When a robot's delivery door rises shut, this seal closes the gap between the ledge on its top edge and the lid. From the middle of the ledge's straight back edge, the ledge reaches 22 mm forward and its front corners are rounded to 66 mm about centres at x = ±140, 44 mm behind that edge; beyond x = ±184 it must stay free for the door's guides. Shut, the gap is 2.1 mm at the back and 2.3 mm in front, and the door has 34 N to spare for squeezing the seal, several dozen times a day, indoors; 2,000 are needed a year.

The door has little force to spare, so the seal must be soft over a large area. I use open-cell foam with an adhesive back, cut flat on a steel-rule die.

At 3.2 mm thick it is squeezed by 27% in front and 34% at the back. That takes up scatter in the door's height and still closes.

The outline follows the ledge 1 mm inside its front edge, so the foam doesn't show past the door. It is 21 mm deep in the middle, narrows round the corners to about 4 mm and ends at x = ±184. The back edge is straight, which makes it easy to lay against the ledge.

The area is about 7,250 mm². With 34 N to spare, the foam may push back with 34 / 7,250 = 4.7 kPa at most, so a soft grade is needed; its force is to be tested.

The model, in build123d:

```python
"""Door seal. The soft edge on the door's cap: open-cell foam, which the lid squeezes by 30%. y = 0 is its straight back edge."""

import math
from build123d import *

BODY_W, BODY_D, BODY_R = 412, 482, 66
FRONT = -BODY_D / 2
SLOT_X = (184, 197)
DOOR_CAP = 22
DOOR_SEAL_T = 3.2


def level(z):
    return Plane.XY.offset(z)


def oblong(plane, w, h, r=0, at=((0, 0),)):
    """Rectangles with corners of r; r = h / 2 gives slots."""
    with BuildSketch(plane) as sketch:
        with Locations(*at):
            if math.isclose(2 * r, min(w, h)):
                SlotOverall(max(w, h), min(w, h), rotation=90 * (h > w))
            elif r:
                RectangleRounded(w, h, r)
            else:
                Rectangle(w, h)
    return sketch.sketch


def span(plane, u0, u1, v0, v1, r=0):
    return oblong(plane, u1 - u0, v1 - v0, r, [((u0 + u1) / 2, (v0 + v1) / 2)])


back = FRONT + DOOR_CAP
with BuildPart() as seal:
    extrude(oblong(level(0), BODY_W - 2, BODY_D - 2, BODY_R - 1, [(0, -back)]), amount=DOOR_SEAL_T)
    extrude(span(level(0), -SLOT_X[0], SLOT_X[0], -DOOR_CAP - 5, 0), amount=DOOR_SEAL_T, mode=Mode.INTERSECT)

result = seal.part
```
